Two swinging clamps steady the short sides of a layer of packs while a robot carries it. Design the plate that presses on the packs.

Datum: the hinge axis, which is level and lies 92 mm above the layer's top.
- When closed, the plate hangs upright with its inner face 35 mm outside the hinge axis, flat against the layer.
- It is carried by three arms, 10 mm thick, at the middle and 163 mm to either side. Their ends are faces from 12 mm above the axis to 20 below it.
- The layer's side is 1,000 mm long and 270 high, six packs wide. The packs' upright corners are rounded to 40 mm. Press on its top third only, and reach the outer packs as well as the middle.
- An air cylinder turns the clamp with up to 24 N m.
- Low weight: it counts against the robot's payload.
- Hands come near it. Indoors.
- 800 a year.

The packs need a touch at three places, not a full wall, so the plate is a short bar with three straps. The bar is 36 mm high and overlaps the arms' end faces by 2 mm above and below, which leaves room for a weld.

The middle strap runs straight down, over the joint between the third pack and the fourth. At 34 mm wide it would touch neither, as their rounded corners stand back over 7 mm at its edges. So it is 120 mm wide over its whole length, which lays about 20 mm of it on the flat of each of these two packs and costs 0.26 kg. The outer two splay, so that their rounded tips span 867 mm of the 1,000 mm side although the arms stand only 326 apart. All end 160 mm below the hinge, which is 68 mm below the layer's top and within its top third.

If one outer strap took the whole 24 N m, its tip would see 150 N. Over 251 mm of strap, 31 wide and 8 thick, that is about 114 MPa. This is close to what 6061-T6 bears next to a weld, but normally the straps share the load. Measured along the layer, the outer straps are 55 mm wide just above their rounded tips, against 120 in the middle.

The plate is laser-cut flat. Its corners are rounded and its edges broken for the hands nearby.

CAD program (CadQuery, mm):

```python
"""End flap. Three splayed straps that press on the short side of the layer.

x runs down from the hinge axis and y along it; z = 0 is the inner face, 35 mm outside the axis, and z points away from the layer.
"""

import cadquery as cq

FLAP_T = 8
STRAP_DROP = 160  # the end clamps hold the top quarter of the layer

FLAP_TOP, FLAP_BAR = 14, 36

bar, straps = FLAP_BAR - FLAP_TOP, []
for y in (210, 0, -210):
    half = 17 + abs(y) / 20 if y else 60  # the middle strap hangs over a joint and reaches the flats of the packs on both sides
    straps += [(bar, y + half), (STRAP_DROP, y * 2 + half), (STRAP_DROP, y * 2 - half), (bar, y - half)]

result = (
    cq.Workplane("XY")
    .polyline([(-FLAP_TOP, 185), *straps[1:-1], (-FLAP_TOP, -185)])
    .close()
    .extrude(FLAP_T)
    .edges("|Z and (not <X)")
    .fillet(6)
    .edges("|Z and <X")
    .fillet(8)
)
```
